The lowest plate of a lifting drone's body carries arm roots, undercarriage and slung load; 40 a year, outdoors. Positions are x/y in mm from its centre, mirrored in x: 20 mm arm spindles at 258/−551, 55/0, 165/490; 16 mm lock sockets at 336.4/−664.6, 175/0, 290.1/651.1; 7 mm post spigots with M5 at 90/−610, 200/−625, 378/−605, 178/−395, 93/−370, 92/340, 92/475, 90/610, 200/625; 10 mm stow pins at 263.6/−620.8, 245.4/−619.9, 107/−46.8, 95.2/−57.3, 207.3/434.2, 75/−470, 105/−470, 135/−470; and, mirrored in y too, M5 hanger screws at x 228, y 475 to 575 by 25; bulkhead M5 at 135/524.5; support M4 at 15/74, 15/182, 25/443; wall tabs 20 × 3 at 123/627.3, turned 10°; cable ways 66 × 44 at 116/412 and 30 round at 0/472. At the centre an M8 post pulls down 1,815 N, each side spindle pushes 10.4 kN sideways, and batteries slide past 7 mm below.

The spindles set the material. 10.4 kN on a 20 mm hole in 5 mm plate is 104 MPa of bearing stress, which 7075 takes easily, and 5 mm also gives the M5 bulkhead screws a usable thread. The outline, windows and cable ways are laser-cut. The round seats are then drilled and reamed in a jig, because spindles and posts line up with other plates and a laser edge is too rough for that.

The outline follows the arm roots: about 825 mm wide at the front, and only 186 at the waist, where little more than the busbar supports is screwed on. Five pairs of windows with 10 mm corners take out weight between the seats. The post screws are countersunk from below, so the batteries can slide past, and the hanger screws from above, so their heads stay out of the deck. The wall slots have 0.6 mm of play.

CAD program (CadQuery, mm):

```python
"""Bottom plate."""

import math
import cadquery as cq

SPAN = 2500
POD_BEARING = {"front": -60, "side": 0, "rear": 60}  # the pods stand on a regular hexagon
PIVOT = {"front": (258, -551), "side": (55, 0), "rear": (165, 490)}
LOCK_AT = {"front": 138, "side": 120, "rear": 204}  # along the arm, from its pivot
FOLD = {"front": 45, "side": 55, "rear": 105}  # forward, from the stop in the flight position
STOW = {"front": (30, FOLD["front"]), "side": (42, FOLD["side"]), "rear": (FOLD["rear"],)}  # pinned at the first with propellers on, at the stop without
PLATE_T = 5
END_R, END_Y, END_CORNER = 700, 625, 580  # hollow front and rear edge
PLATE_EDGE = [(358, -710, 30), (388, -665, 120), (414, -596, 6), (232, -482, 110), (205, -361, 45), (93, -358, 42), (93, -185, 55), (133, -158, 25),
              (152, -92, 12), (203, -90, 4), (203, -10, 60), (195, 40, 200), (195, 325, 330), (372, 540, 110), (374, 650, 70), (335, 702, 40)]
LOWER_WINDOWS = [[(14, -595), (150, -603), (190, -545), (14, -545)], [(45, -345), (70, -345), (70, -130), (45, -130)], [(85, 65), (170, 65), (170, 215), (85, 215)],
                 [(55, 235), (172, 235), (190, 320), (55, 320)], [(14, 545), (130, 545), (150, 603), (14, 595)]]
LOWER_WINDOW_R = 10
POSTS = [(90, -610), (200, -625), (378, -605), (178, -395), (93, -370), (92, 340), (92, 475), (90, 610), (200, 625)]
POST_SEAT = 7
FEED_WAY, FEED_WAY_SIZE = (116, 412), (66, 44)  # battery leads
COIL_WAY_Y, COIL_WAY_D = 472, 30  # at both ends
WALL_R = 707
WALL_T = 3
TAB_W = 20
TAB_ANGLE = 10
TAB_PLAY = 0.6
SPINDLE_D = 20
SOCKET_SEAT = 16
STOW_AT, STOW_BORE = 70, 10.1  # a ball lock pin goes up through two plates and the lower beam, and catches in the upper one
PARK_AT = (105, -470)
PARK_PITCH = 30
TUBE_Y = 430
HANGER_X = 222
HANGER_T = 12
HANGER_SCREWS = range(45, 146, 25)
SHEET_T = 3
BULKHEAD_Y = 502
BULKHEAD_SCREW_X, BULKHEAD_SCREW_AT = 135, 21
INSULATOR_Y = (88, 196)
INSULATOR_SCREW = (15, -14)
CONTACTOR_Y = 390
CONTACTOR_SCREW = (25, 53)
CLEAR = {3: 3.4, 4: 4.5, 5: 5.5, 6: 6.6, 8: 9, 10: 11, 12: 12.5}
SINK_D = 11.2  # M5


def polar(radius, angle):
    return radius * math.cos(math.radians(angle)), radius * math.sin(math.radians(angle))


def turn(point, angle):
    c, s = polar(1, angle)
    return point[0] * c - point[1] * s, point[0] * s + point[1] * c


def both(points):
    """Each point, and its mirror image across the centre line."""
    return [(side * x, y) for x, y in points for side in (-1, 1)]


def four(x, y):
    return both([(x, -y), (x, y)])


POD_AT = {kind: polar(SPAN / 2, bearing) for kind, bearing in POD_BEARING.items()}
ARM_BEARING = {kind: math.degrees(math.atan2(POD_AT[kind][1] - PIVOT[kind][1], POD_AT[kind][0] - PIVOT[kind][0])) for kind in PIVOT}


def on_arm(kind, along, across=0, fold=0):
    x, y = turn((along, across), ARM_BEARING[kind] - fold)
    return PIVOT[kind][0] + x, PIVOT[kind][1] + y


PIVOTS = both(PIVOT.values())
LOCKS = both(on_arm(kind, LOCK_AT[kind]) for kind in PIVOT)
STOW_HOLES = both(on_arm(kind, STOW_AT, 0, fold) for kind in PIVOT for fold in STOW[kind])
PARK_HOLES = [(side * PARK_AT[0] + n * PARK_PITCH, PARK_AT[1]) for side in (-1, 1) for n in (-1, 0, 1)]
COIL_WAYS = [(0, -COIL_WAY_Y), (0, COIL_WAY_Y)]
INSULATOR_HOLES = [point for y in INSULATOR_Y for point in four(INSULATOR_SCREW[0], y + INSULATOR_SCREW[1])]
CONTACTOR_HOLES = four(CONTACTOR_SCREW[0], CONTACTOR_Y + CONTACTOR_SCREW[1])
HANGER_HOLES = [point for u in HANGER_SCREWS for point in four(HANGER_X + HANGER_T / 2, TUBE_Y + u)]
BULKHEAD_HOLES = four(BULKHEAD_SCREW_X, BULKHEAD_Y + SHEET_T / 2 + BULKHEAD_SCREW_AT)


def rounded(corners, radius=0):
    """A flat outline through corners (x, y) or (x, y, corner radius)."""
    points = [cq.Vector(*c[:2]) for c in corners]
    outline = cq.Workplane("XY")
    for i, corner in enumerate(corners):
        r = corner[2] if len(corner) > 2 else radius
        a = (points[i - 1] - points[i]).normalized()
        b = (points[(i + 1) % len(points)] - points[i]).normalized()
        half = math.acos(a.dot(b)) / 2
        leg, rise = r / math.tan(half), r / math.sin(half) - r
        start, mid, end = points[i] + a * leg, points[i] + (a + b).normalized() * rise, points[i] + b * leg
        outline = outline.lineTo(start.x, start.y) if i else outline.moveTo(start.x, start.y)
        outline = outline.threePointArc((mid.x, mid.y), (end.x, end.y))
    return outline.close()


def plate_outline():
    return rounded([(0, -END_CORNER, END_R), *PLATE_EDGE, (0, END_CORNER, END_R), *[(-x, y, r) for x, y, r in PLATE_EDGE[::-1]]])


plate = plate_outline().extrude(PLATE_T)

for window in LOWER_WINDOWS:
    for side in (-1, 1):
        plate = plate.cut(rounded([(side * x, y) for x, y in window], LOWER_WINDOW_R).extrude(PLATE_T))

feed_ways = cq.Workplane("XY").pushPoints(four(*FEED_WAY)).rect(*FEED_WAY_SIZE).extrude(PLATE_T).edges("|Z").fillet(LOWER_WINDOW_R)
plate = plate.cut(feed_ways)

for end in (-1, 1):
    tabs = (
        cq.Workplane("XY", origin=(0, end * (END_Y + END_R), 0))
        .polarArray(WALL_R + WALL_T / 2, -90 * end - TAB_ANGLE, 2 * TAB_ANGLE, 2)
        .rect(WALL_T + TAB_PLAY, TAB_W + TAB_PLAY)
        .extrude(PLATE_T)
    )
    plate = plate.cut(tabs)

top = cq.Workplane("XY", origin=(0, 0, PLATE_T))
bottom = cq.Workplane("YX")  # looks down, with local x along y

for d, points in ((COIL_WAY_D, COIL_WAYS), (SPINDLE_D, PIVOTS), (POST_SEAT, both(POSTS)), (SOCKET_SEAT, LOCKS), (CLEAR[8], [(0, 0)]),
                  (STOW_BORE, STOW_HOLES + PARK_HOLES), (5, BULKHEAD_HOLES), (4, INSULATOR_HOLES + CONTACTOR_HOLES)):
    plate = plate.copyWorkplane(top).pushPoints(points).hole(d)

# M5 countersunk screws: hangers from above, posts from below
plate = plate.copyWorkplane(top).pushPoints(HANGER_HOLES).cskHole(CLEAR[5], SINK_D, 90)
plate = plate.copyWorkplane(bottom).pushPoints([(y, x) for x, y in both(POSTS)]).cskHole(CLEAR[5], SINK_D, 90)

result = plate
```
